Please design the fixed housing of a 3U lockable rack drawer. Sizes are in mm from the front face of its rack flanges, their lower edge and the centreline.

- Rack: finished face 482.6 x 132.5 at most; M6 screws on 465.1 x 120.65, centred in the height; 450 between posts. No rear support.
- Slides and tray: they fill 434 across. M4 screws sit 29, 125 and 285 back, 65.5 up, with a spare position at 365. Their ends span 447.
- Rear closure: 434 wide, 130.3 high, ending 450 back, pinned through 4.3 holes 436 back, 65.5 up.
- Lock cam: 16 wide, central, swings up from the left. Upright, its front face is 11 back and its tip 129 up. Hold it against 250 N with 1 of play.
- The tray's rim runs 120 up.
- Stiffener: a channel 429 long and 8.5 deep, welded under the top from 27 to 57 back.

Loaded, 37 kg hangs 210 behind the flanges. The tray has its own floor, and mass matters. Dry rooms; 3,000 a year, no dedicated dies.

All the weight reaches the rack through the flanges, so top, sides and ears are one folded sheet of 2 mm S235, with no joint in that path. I leave out the floor to save mass.

The 434 mm inside makes it 438 outside and 447 over the screw ends, within 450. The bare face is 482.4 x 132.3 mm, leaving room for 0.08 mm of powder on each edge. Slots of 10 x 7 take the M6 screws.

For the cam, a 6 mm wide strip of the top is slit and pressed down 5.5 mm between 45-degree ramps. Its rear edge is 10 mm back, which gives the 1 mm of play, and the cam laps it by 4.2. It sits 6 mm left of centre, toward the side that the cam comes from. Its underside clears the tray's rim by 4.8 mm. The stiffener, welded close behind it, keeps the 2 mm top from being lifted off the cam.

A turret punch makes the holes and this bridge without dedicated dies; the brake does the rest. Notches free the corners where the bends meet.

The model, in FreeCAD:

```python
"""Sleeve."""

from math import radians, tan

import FreeCAD as App
import Part
from FreeCAD import Vector

RACK_W, HEIGHT = 482.4, 132.3  # the coat brings it to the standard's size
RACK_PITCH_X, RACK_PITCH_Z = 465.1, 120.65
SLOT_L, SLOT_W = 10, 7
THICK = 2
CORNER_R = 2  # corners of the ears, where hands meet them
RELIEF = 0.5  # corner notches reach this far past a bend
M4_HOLE = 4.3  # ISO 273 fine, 4.14 once coated: the screws' shanks locate the slides
SLEEVE_W, SLEEVE_D = 438, 450  # 447 over the screws' tips, for 450 between the posts
SLEEVE_SCREWS = (29, 125, 285)
SPARE_HOLES = (365, 436)
KEEPER_L, KEEPER_W, KEEPER_H = 31, 6, 5.5  # a strip of the top, slit and pressed down for the cam
KEEPER_X, KEEPER_Y = -6, 7  # it stands toward the side that the cam swings up from
KEEPER_RAMP = 45
SLIDE_Z = 65.5


def bend_clear(t):
    """From the outside corner of a bend to the end of its notch."""
    return 2 * t + RELIEF


def keeper(z, length):
    """Trapezoid across the keeper, with its long side up at z."""
    run = KEEPER_H / tan(radians(KEEPER_RAMP))
    y = KEEPER_Y - KEEPER_W / 2
    outline = Part.makePolygon([
        Vector(KEEPER_X - length / 2, y, z),
        Vector(KEEPER_X - length / 2 + run, y, z - KEEPER_H),
        Vector(KEEPER_X + length / 2 - run, y, z - KEEPER_H),
        Vector(KEEPER_X + length / 2, y, z),
        Vector(KEEPER_X - length / 2, y, z),
    ])
    return Part.Face(outline).extrude(Vector(0, KEEPER_W, 0))


def round_top_box(width, height, radius):
    """Box as deep as the sleeve, with its two long top edges rounded."""
    box = Part.makeBox(width, SLEEVE_D, height, Vector(-width / 2, 0, 0))
    edges = [
        e for e in box.Edges
        if e.CenterOfMass.z > height - 0.01 and e.BoundBox.XLength < 0.01
    ]
    return box.makeFillet(radius, edges)


def slot(px, pz):
    """Rack slot through an ear, centred at px, pz."""
    h, r = (SLOT_L - SLOT_W) / 2, SLOT_W / 2
    a, b = Vector(px - h, 0, pz - r), Vector(px + h, 0, pz - r)
    c, d = Vector(px + h, 0, pz + r), Vector(px - h, 0, pz + r)
    outline = Part.Wire([
        Part.makeLine(a, b),
        Part.Arc(b, Vector(px + h + r, 0, pz), c).toShape(),
        Part.makeLine(c, d),
        Part.Arc(d, Vector(px - h - r, 0, pz), a).toShape(),
    ])
    return Part.Face(outline).extrude(Vector(0, THICK, 0))


x, clear = SLEEVE_W / 2, bend_clear(THICK)
bend_r = 2 * THICK  # outside of a bend

# top and sides
sleeve = round_top_box(SLEEVE_W, HEIGHT, bend_r).cut(
    round_top_box(SLEEVE_W - 2 * THICK, HEIGHT - THICK, bend_r - THICK)
)

# the sides turn outward into the ears
for side in (-x, x):
    sleeve = sleeve.cut(
        Part.makeBox(2 * clear, 2 * clear, HEIGHT, Vector(side - clear, -clear, 0))
    )
bend_x = x - THICK + bend_r
bend_centre = Vector(bend_x, bend_r, 0)
up = Vector(0, 0, 1)
outline = Part.Wire([
    Part.makeLine(Vector(x - THICK, clear, 0), Vector(x - THICK, bend_r, 0)),
    Part.makeCircle(bend_r, bend_centre, up, 180, 270),
    Part.makeLine(Vector(bend_x, 0, 0), Vector(RACK_W / 2, 0, 0)),
    Part.makeLine(Vector(RACK_W / 2, 0, 0), Vector(RACK_W / 2, THICK, 0)),
    Part.makeLine(Vector(RACK_W / 2, THICK, 0), Vector(bend_x, THICK, 0)),
    Part.makeCircle(bend_r - THICK, bend_centre, up, 180, 270),
    Part.makeLine(Vector(x, bend_r, 0), Vector(x, clear, 0)),
    Part.makeLine(Vector(x, clear, 0), Vector(x - THICK, clear, 0)),
])
ear = Part.Face(outline).extrude(Vector(0, 0, HEIGHT))
corners = [
    e for e in ear.Edges
    if e.CenterOfMass.x > RACK_W / 2 - 0.01 and e.BoundBox.ZLength < 0.01
]
ear = ear.makeFillet(CORNER_R, corners)
sleeve = sleeve.fuse(ear).fuse(ear.mirror(Vector(0, 0, 0), Vector(1, 0, 0)))

# notches where the bends meet
for side in (-x, x):
    sleeve = sleeve.cut(
        Part.makeBox(
            2 * (clear - THICK), 2 * clear, 2 * clear,
            Vector(side - (clear - THICK), -clear, HEIGHT - clear),
        )
    )

for px in (-RACK_PITCH_X / 2, RACK_PITCH_X / 2):
    for pz in (-RACK_PITCH_Z / 2, RACK_PITCH_Z / 2):
        sleeve = sleeve.cut(slot(px, HEIGHT / 2 + pz))
for y in SLEEVE_SCREWS + SPARE_HOLES:
    sleeve = sleeve.cut(
        Part.makeCylinder(M4_HOLE / 2, 2 * x, Vector(-x, y, SLIDE_Z), Vector(1, 0, 0))
    )

spread = THICK * tan(radians(KEEPER_RAMP / 2))  # the keeper's underside, then its hollow; its ramps are drawn unthinned
sleeve = sleeve.fuse(keeper(HEIGHT - THICK, KEEPER_L + spread))
sleeve = sleeve.cut(keeper(HEIGHT, KEEPER_L - spread))

result = sleeve.removeSplitter()
Part.show(result)
```
